The left half of the lid over a field vehicle's control bay, which must come off without removing the engine. x runs back from the rear axle, y out from the centre line, in mm.

- Covers the body's top to its side at y 200 and its rear at x 102; the side's top edge begins at x −100.
- M6 threads below at (−60, 188.9), (5, 188.9), (70, 188.9), (86.1, 65) and (86.1, 0); the last is shared with the right half, which meets this one at y 0.
- The engine's fan housing cuts through this level up to x −42 and y 136.
- The starter overhangs from x −42 to 10, 7 mm above the body's top.
- A 41 mm wide holding tab joins its outer edge from x −100 back.
- Rain, mud, engine vibration; a hand leaning with 100 N at the centre line.
- Two a year.

The starter hangs too low for a lid to lift off, so this half has to slide out sideways. That makes it a flat plate with nothing standing up or down.

I laser-cut it from 3.04 mm S235, which leaves 4 mm under the starter. Taken as a strip 140 mm wide and held only at the side screws, a 100 N hand at the centre line bends it with 18.9 N m, or 88 MPa. Sheet of 1.5 mm would see about 360 MPa and stay bent.

The plate is an L. Its inner edge stops at x −38, 4 mm behind the fan housing, and a 54 mm wide arm runs forward beside the housing to x −100. The inside corner has a 10 mm radius.

The seam edge stands 0.3 mm off the centre line. Four 6.6 mm holes take the screws, and a half hole in the seam lets one screw hold both halves.

The part in build123d (millimetres):

```python
"""Left cover."""

import math
from build123d import *

SHEET = 3.04
PLATE = 4.76
THICK = 9.53
BAR = 12.7
CLEAR = {3: 3.4, 4: 4.5, 5: 5.5, 6: 6.6, 8: 9, 10: 11}
HALF = 200  # half the width over the side plates
INSIDE = HALF - PLATE
REAR = 102
BAR_HOLES = (-65, 0, 65)
COVER_BAR_X = 5
REAR_INSIDE = REAR - THICK
ENGINE_X = -282
FAN_TO = 240


def polar(r, angle, centre=(0, 0)):
    return centre[0] + r * math.cos(math.radians(angle)), centre[1] + r * math.sin(math.radians(angle))


def bearing_to(a, b):
    return math.degrees(math.atan2(b[1] - a[1], b[0] - a[0]))


def outline(points, r=0):
    """A polygon with its corners rounded by r, or each by its own third number."""
    area = sum(a[0] * b[1] - b[0] * a[1] for a, b in zip(points, [*points[1:], points[0]]))
    points, corners = list(points)[:: 1 if area > 0 else -1], []
    for a, p, b in zip([points[-1], *points], points, [*points[1:], points[0]]):
        radius, turn = p[2] if len(p) > 2 else r, math.remainder(bearing_to(p, b) - bearing_to(a, p), 360)
        back = radius * math.tan(math.radians(abs(turn)) / 2)
        corners.append((polar(back, bearing_to(p, a), p), polar(1, bearing_to(a, p)), polar(back, bearing_to(p, b), p)))
    edges = []
    for (start, heading, end), following in zip(corners, [*corners[1:], corners[0]]):
        if math.dist(start, end) > 1e-6:
            edges.append(Edge.make_tangent_arc(start, heading, end))
        if math.dist(end, following[0]) > 1e-6:
            edges.append(Edge.make_line(end, following[0]))
    return Face(Wire(edges))


def discs(d, points=((0, 0),)):
    return Sketch([Face(Wire.make_circle(d / 2, Plane((*p, 0)))) for p in points])


def slab(sketch, z0, z1, plane=Plane.XY, mode=Mode.ADD):
    """Extrudes a sketch between two heights over a plane."""
    extrude(plane.offset(z0).location * sketch, amount=z1 - z0, dir=plane.z_dir, mode=mode)


def cut(sketch, z0, z1, plane=Plane.XY):
    slab(sketch, z0, z1, plane, Mode.SUBTRACT)


def cover_screws():
    return [(COVER_BAR_X + x, way * (INSIDE - BAR / 2)) for way in (-1, 1) for x in BAR_HOLES] + [(REAR_INSIDE - BAR / 2, y) for y in BAR_HOLES]


def cover_half():
    """Each half slides out sideways from under the starter. The seam is 0.6 wide, 0.3 on each side of the centre line."""
    notch, seam = ENGINE_X + FAN_TO + 4, 0.3
    slab(outline([(REAR, seam), (REAR, HALF, 2), (-100, HALF, 2), (-100, 146, 2), (notch, 146, 10), (notch, seam)]), 0, SHEET)
    cut(discs(CLEAR[6], [p for p in cover_screws() if p[1] >= 0]), 0, SHEET)


with BuildPart() as part:
    cover_half()

result = part.part
```
